- Stiffens square corners between welded tubes in a sheet handling machine. One part must serve both places:
  - Eight corners where a 50 mm square post (5 mm wall, corner radius 10 mm) stands on an 80 mm square tube. There is one on each side of the post.
  - Eight corners under the ends of a 60 mm square tube (4 mm wall, corner radius 8 mm) that butts against a table leg.
- Worst load is at the table: 2.1 kN·m at the tube's end, which presses the corner together.
- Painted with the frame around it.
- 640 a year.

With 640 a year in two places, the part should be as plain as possible and have no left or right hand. It is a triangle laser cut from 8 mm S235, with both legs 55 mm.

Under the 60 mm tube it deepens the joint from 60 to 115 mm. The 2.1 kN·m then acts between the tube's top and the middle of the gusset's bearing edge, 92.5 mm apart: 22.7 kN on 45 x 8 mm, or 63 MPa, which S235 carries easily. On the post, a pair widens the foot from 50 to 160 mm.

The 8 mm thickness sits well inside the flats of both tubes, which are 30 and 44 mm wide, and leaves room for a weld on each side. The sharp tips are cut back to 8 mm toes, because a feather edge would burn away under the torch.

The inner corner is cut off by 10 mm along each leg, because the weld that joins the tubes runs through it: a fillet with 5 mm legs would hold a sharp-cornered gusset 2.5 mm off both tubes. That leaves 45 mm of each leg to bear.

CAD program (OpenSCAD, mm):

```openscad
// Gusset.

$fn = 96;

// legs along x and y from the right angle at the origin; the thickness is centred on z = 0
plate_x = 55;
plate_y = 55;
plate_t = 8;

toe = 8;
snipe = 10; // cut off the right angle along each leg, to clear the weld that joins the tubes

module prism(corners, z0, z1) {
    translate([0, 0, z0])
        linear_extrude(height = z1 - z0)
            polygon(corners);
}

prism([
    [snipe, 0],
    [plate_x, 0],
    [plate_x, toe],
    [toe, plate_y],
    [0, plate_y],
    [0, snipe]
], -plate_t / 2, plate_t / 2);
```
